- Road wheel of a 90 g solar toy, alike at all four corners; children pull it off and refit it.
- Datum: the toy's middle plane, distances outward.
- Axle: a steel hexagon, 2.5 mm across flats, ending at 33.0 mm. The two axles are 46 mm apart, with wheels in line.
- Inboard, the wheel bears on a hub that ends at 20.0 mm. A gear 17.4 mm across surrounds the axle out to 24.4 mm, hollow to 10.6 mm.
- At the rear, a turning shaft ends at 25.0 mm, 13.5 mm from the axle. Its pinion, 12.9 mm across, ends at 24.4 mm.
- Outboard, a snap cap seats at 33.5 mm. Its jaws, 4.6 mm across, reach in to 26.1 mm and each spread 0.35 mm.
- The body's lowest point is 10.5 mm below the axle.
- Up to 1 N and 4 mN m at up to 99 rpm, 22 mN m when held on battery; on tables and patios. 400,000 a year.

A 40 mm diameter leaves 6 mm between front and rear wheels and 9.5 mm under the body. ABS is stiff enough for 1 N, and its tread is moulded in: 30 lugs in each of two rows beside a middle rib, along which the mould parts.

The rim starts at 25 mm, outside the gear and the rear shaft's pinion, which reaches 19.9 mm from the axle and so lies behind the rim. A slim hub continues 5 mm inward through the gear's hollow to its bearing face. The 1.6 mm web sits in the middle of the width, so even its raised bar clears the rear shaft's end by 3 mm.

The cap's jaws need room to spread, so the outer part of the hub is bored 5.5 mm, 7.6 mm deep. The remaining 5.9 mm is a hexagonal hole, 2.6 mm across flats, which carries the torque. It is led in from behind, where the axle enters.

CAD program (FreeCAD, mm):

```python
"""Wheel. z = 0 is the rim's inner face, 25 mm out from the toy's middle plane; z points outward."""

import math

import FreeCAD as App
import Part
from FreeCAD import Vector

FINE_DRAFT = 0.6
SLIP = 0.1
RUN = 0.2
LEAD = 0.3
WHEEL_D = 40
WHEEL_W = 8.5
WHEEL_Y = 25
TYRE_R, RIM_R, WEB, LUGS, HUB_D = 19.3, 17.6, 1.6, 30, 7.6
HEX = 2.5
AXLE_L = 66
CAP_SEAT_D, CAP_JAW_L, INNER_HUB_L = 5.5, 6.9, 5  # the wheel's seat for the cap, the cap's jaws, and the hub on the wheel's back
CAP_PILOT_L = WHEEL_Y + WHEEL_W - AXLE_L / 2


def hexagon(flats):
    r = flats / 2 / math.cos(math.radians(30))
    corners = [Vector(r * math.cos(math.radians(60 * i)), r * math.sin(math.radians(60 * i)), 0) for i in range(6)]
    return Part.Face(Part.makePolygon(corners + corners[:1]))


def hexagon_bore(length):
    """A hole that slips over the hexagon, from z = 0 upward, led in from below."""
    section = hexagon(HEX + SLIP)
    return section.extrude(Vector(0, 0, length)).fuse(Part.makeCone(HEX / 2 + 0.5, HEX / 2 - 0.1, 0.6))


def lug_section(z, inset):
    x, dx, dy = WHEEL_D / 2 - 0.9, 1.6 / 2 - inset, 2.5 / 2 - inset
    corners = [Vector(x - dx, -dy, z), Vector(x + dx, -dy, z), Vector(x + dx, dy, z), Vector(x - dx, dy, z)]
    return Part.makePolygon(corners + corners[:1])


middle, bore = WHEEL_W / 2, hexagon_bore(WHEEL_W + INNER_HUB_L)
web_top = middle + WEB / 2
lug_h = middle - 0.3
lug_inset = lug_h * math.tan(math.radians(3))
lug = Part.makeLoft([lug_section(middle - lug_h, lug_inset), lug_section(middle, 0),
                     lug_section(middle + lug_h, lug_inset)], True, True)

upper = [(HUB_D / 2 - 0.1, middle), (HUB_D / 2, WEB / 2), (RIM_R - 0.2, WEB / 2), (RIM_R, middle),
         (TYRE_R - 0.5, middle), (TYRE_R - 0.1, middle - 0.4), (TYRE_R, 0.6), (WHEEL_D / 2, 0.5)]
profile = [(0, 0)] + [(r, middle - h) for r, h in upper] + [(r, middle + h) for r, h in upper[::-1]] + [(0, WHEEL_W), (0, 0)]
wheel = Part.Face(Part.makePolygon([Vector(r, 0, z) for r, z in profile])).revolve(Vector(0, 0, 0), Vector(0, 0, 1), 360)
lugs = [lug.rotated(Vector(0, 0, 0), Vector(0, 0, 1), i * 360 / LUGS) for i in range(LUGS)]
wheel = wheel.multiFuse(lugs).removeSplitter()

# relief: a cross bar with a round middle on both faces; outside, the raised spoke, the round pad and two sunk fields
bar_h = WEB / 2 + 0.3
bar_middle = Part.makeCylinder(8, 2 * bar_h, Vector(0, 0, middle - bar_h))
bar = Part.makeBox(2 * RIM_R, 9.6, 2 * bar_h, Vector(-RIM_R, -9.6 / 2, middle - bar_h))  # its ends lie inside the rim
wheel = wheel.fuse(bar_middle.fuse(bar).removeSplitter()).removeSplitter()

spoke_r = 8.6 / 2
a, b = Vector(0, spoke_r, web_top), Vector(0, -spoke_r, web_top)
c, d = Vector(RIM_R, -spoke_r, web_top), Vector(RIM_R, spoke_r, web_top)
spoke_outline = Part.Wire([
    Part.Arc(a, Vector(-spoke_r, 0, web_top), b).toShape(),
    Part.LineSegment(b, c).toShape(),
    Part.LineSegment(c, d).toShape(),
    Part.LineSegment(d, a).toShape(),
])
spoke = Part.Face(spoke_outline).extrude(Vector(0, 0, 1))
wheel = wheel.fuse(spoke).removeSplitter()

pad = Part.makeCylinder(4.2, 0.7, Vector(-12.3, 0, web_top))
wheel = wheel.fuse(pad).removeSplitter()

field_z = web_top - 0.45
fields = Part.makeCylinder(15.5, 0.45, Vector(0, 0, field_z))
fields = fields.common(Part.makeBox(19, 40, 0.45, Vector(-9.5, -20, field_z)))
fields = fields.cut(Part.makeBox(40, 17, 0.45, Vector(-20, -8.5, field_z)))
fields = fields.cut(Part.makeCylinder(9.6, 0.45, Vector(0, 0, field_z)))
wheel = wheel.cut(fields)

# the hub on its back carries the hexagon; in front is room for the cap's jaws to spread
hub_r = HUB_D / 2 - 0.1
hub = Part.makeCone(hub_r - INNER_HUB_L * math.tan(math.radians(5)), hub_r, INNER_HUB_L, Vector(0, 0, -INNER_HUB_L))
wheel = wheel.fuse(hub).removeSplitter()

seat_l = CAP_PILOT_L + CAP_JAW_L + RUN
seat = Part.makeCone(CAP_SEAT_D / 2 - seat_l * math.tan(math.radians(FINE_DRAFT)), CAP_SEAT_D / 2, seat_l,
                     Vector(0, 0, WHEEL_W - seat_l))
wheel = wheel.cut(seat)
wheel = wheel.cut(Part.makeCone(CAP_SEAT_D / 2 - LEAD, CAP_SEAT_D / 2 + LEAD, 2 * LEAD, Vector(0, 0, WHEEL_W - 2 * LEAD)))
wheel = wheel.cut(bore.translated(Vector(0, 0, -INNER_HUB_L)))

result = wheel.removeSplitter()
Part.show(result)
```
